A pin joins the cylinder's rod eye to two levers of a grab shell. Along its axis, from the outer face of the outer lever: lever 0 to 12 mm, a sleeve welded to it up to 41, the eye from 42 to 92, then the inner lever from 93 to 105. All bores are 32 mm, and the eye has hardened bushes.

The eye pushes with 110 kN, and with up to 144 kN when a load prises the shells apart, until the holding valve relieves at 325 bar. It swings about 58° on the pin at each stroke. The pin itself must not turn in the levers. For that, a block is welded on the outer lever, 10 mm high, its flat face 18.5 mm from the axis. The frame's cheek passes 19 mm outside the outer lever; when the grab is shut, the pin lies clear of the cheek's edge and can be drawn out past it.

The pin goes in from outside and must come out again for service, in dirt. 150 a year.

Bending governs. The inner lever is nearer to the eye's middle and takes 110 × 61 / 93 = 72 kN. With the eye's load spread evenly over its 50 mm, bending peaks at about 540 MPa in a 31.75 mm shank, and at about 700 MPa under 144 kN. I therefore turn it from 42CrMo4 bought quenched and tempered, then induction harden and grind the shank, because the bushes rub on it. The core yields at about 650 MPa, so the hardened case must be at least 2 mm deep after grinding: beneath it, the 700 MPa have fallen to about 610.

The shank is 0.25 mm under the bores, so it slides through welded levers that aren't perfectly in line. It is 106.5 mm long, 1.5 mm more than the stack, so the nut never clamps the levers together.

The head is 44 mm across and 6 mm thick, well inside the 19 mm. One flat, 18 mm from the axis, sits 0.5 mm from the block and stops rotation. The other end has an M20 × 1 thread, 13.5 mm long, for a washer and a self-locking ring nut.

The part in build123d (millimetres):

```python
"""Rod pin. The origin is on its axis, under the head, at the outer face of the outer lever; z points outward, so the shank runs toward -z."""

from math import radians, sin, tan
from build123d import *

PIN_D = 32
PIN_PLAY = 0.25
PIN_SPARE = 1.5
RIB_T = 8
LEVER_T = 12
OUTER_LEVER_Y, INNER_LEVER_Y = 83, -(RIB_T + LEVER_T) / 2  # middles of the levers, from the grab's middle plane; a plate of the shell, RIB_T thick, stands on that plane against the inner lever
PIN_HEAD, PIN_FLAT, PIN_THREAD = (44, 6), 18, (20, 1, 13.5)  # thread: diameter, pitch, length
FORK_OUT = OUTER_LEVER_Y + LEVER_T / 2
ROD_PIN_L = FORK_OUT - INNER_LEVER_Y + LEVER_T / 2 + PIN_SPARE


def closed_face(bends):
    """A face of arcs (start, middle, end) and sharp corners (point,), joined by straight lines."""
    edges = []
    for here, after in zip(bends, bends[1:] + bends[:1]):
        if len(here) == 3:
            edges.append(Edge.make_three_point_arc(*here))
        if (Vector(here[-1]) - Vector(after[0])).length > 1e-5:
            edges.append(Edge.make_line(here[-1], after[0]))
    face = Face(Wire(edges))
    return face if face.normal_at().Z > 0 else -face


def rounded(*corners):
    """A polygon of corners (x, y) or (x, y, radius)."""
    bends = []
    for before, here, after in zip(corners[-1:] + corners[:-1], corners, corners[1:] + corners[:1]):
        point = Vector(here[:2])
        if len(here) == 2:
            bends.append((point,))
            continue
        back, on = (Vector(before[:2]) - point).normalized(), (Vector(after[:2]) - point).normalized()
        half = radians(back.get_angle(on)) / 2
        leg = here[2] / tan(half)
        bends.append((point + back * leg, point + (back + on).normalized() * (here[2] / sin(half) - here[2]), point + on * leg))
    return closed_face(bends)


def section(*corners):
    """Half a section (radius, z), to be revolved about Z."""
    return Plane.XZ * rounded(*corners)


def turned_section(outside, inside=None):
    """Half a section from its outer and inner profiles, both in the order of rising z."""
    return section(*outside, *(inside or [(0, outside[0][1]), (0, outside[-1][1])])[::-1])


def groove(radius, depth, width, at):
    """The corners of a groove, in the order of rising z; a negative depth cuts outward from a bore."""
    return [(radius, at), (radius - depth, at), (radius - depth, at + width), (radius, at + width)]


def lever_pin_profile(length):
    shank, (head, head_t), (thread, _, thread_l) = (PIN_D - PIN_PLAY) / 2, PIN_HEAD, PIN_THREAD
    tip = -length - thread_l
    return [(thread / 2 - 1, tip), (thread / 2, tip + 1), *groove(thread / 2, 0.8, 2.5, -length - 2.5)[:3], (shank - 1, -length), (shank, 2 - length),
            *groove(shank, 0.4, 2, -2)[:3], (head / 2, 0), (head / 2, head_t - 1.5), (head / 2 - 1.5, head_t)]


length = ROD_PIN_L

with BuildPart() as pin:
    revolve(turned_section(lever_pin_profile(length)), Axis.Z)
    split(bisect_by=Plane.YZ.offset(PIN_FLAT), keep=Keep.BOTTOM)

result = pin.part
```
